Design the link between a push bar and the rod that drives it. A machine has two, so 80 a year.

The datum is the rod's axis. The rod is 20 mm thick, lies level, and has an M8 thread in its front end. The bar is a 40 mm square tube across it, with its underside 20 mm above the axis. The rod's end face is 8 mm behind the bar's back.

Nothing may stand forward of the bar's back below the bar, since a shelf edge comes close there. The link travels between two rollers that leave 35 mm on either side of the axis, and through a notch in the machine's front rail that leaves 29 mm on either side and 20 mm below it. The screw must go in from the front.

If an end basket jams, one link takes up to 1.7 kN, acting 40 mm above the axis.

The 8 mm between bar and rod is just room for a plate, so the link is a flat tongue of 8 mm S235, cut by laser and welded to the bar's back. It is 26 mm wide and reaches 50 mm above the rod's axis, which gives it 30 mm of overlap on the bar. The lower end is round and reaches 13 mm below the axis, so the link clears the notch by 7 mm below and 16 mm on either side.

The screw's head has to vanish, so the 9 mm hole is countersunk to 18 mm from the front and an M8 countersunk screw sits flush.

The plate bends most at the top of the rod's end face, 30 mm below the load: 1,700 x 30 = 51 N m. The full 26 x 8 mm section is just clear of the countersink there, and sees 184 MPa. That is about four fifths of the yield strength, which I accept for a rare jam.

CAD program (build123d, mm):

```python
"""Bar lug, drawn lying flat: z runs back along the rod's axis from the lug's front face, and y is up."""

from collections import namedtuple
from build123d import *

X, Y, Z = Vector(1, 0, 0), Vector(0, 1, 0), Vector(0, 0, 1)
CLEAR = {3: 3.4, 4: 4.5, 5: 5.5, 6: 6.6, 8: 9, 10: 11, 12: 13.5, 14: 15.5, 20: 21}  # ISO 273
SLIDER_HOME = -166.5
BAR_HOME = -260
BAR = 40
BAR_LUG, BAR_SINK = (26, 50, 8), 18  # on the bar's back, so that only the bar reaches over a shelf; countersink for ISO 10642 M8
Rod = namedtuple("Rod", "d module length front mesh screw")  # front end and point of mesh with the pusher at home
PUSH_ROD = Rod(20, 2, 655, BAR_HOME + BAR / 2 + BAR_LUG[2], SLIDER_HOME, 8)


def on(origin, z=Z, x=None):
    """A place with its z and x axes along the given ways."""
    return Plane(origin, x_dir=x or (Y if abs(z.X) > 0.5 else X), z_dir=z).location


w, h, t = BAR_LUG
with BuildPart() as lug:
    with BuildSketch():
        Circle(w / 2)
        Rectangle(w, h, align=(Align.CENTER, Align.MIN))
    extrude(amount=t)
    with Locations(on((0, 0, 0), -Z)):
        CounterSinkHole(CLEAR[PUSH_ROD.screw] / 2, BAR_SINK / 2, t, 90)

result = lug.part
```
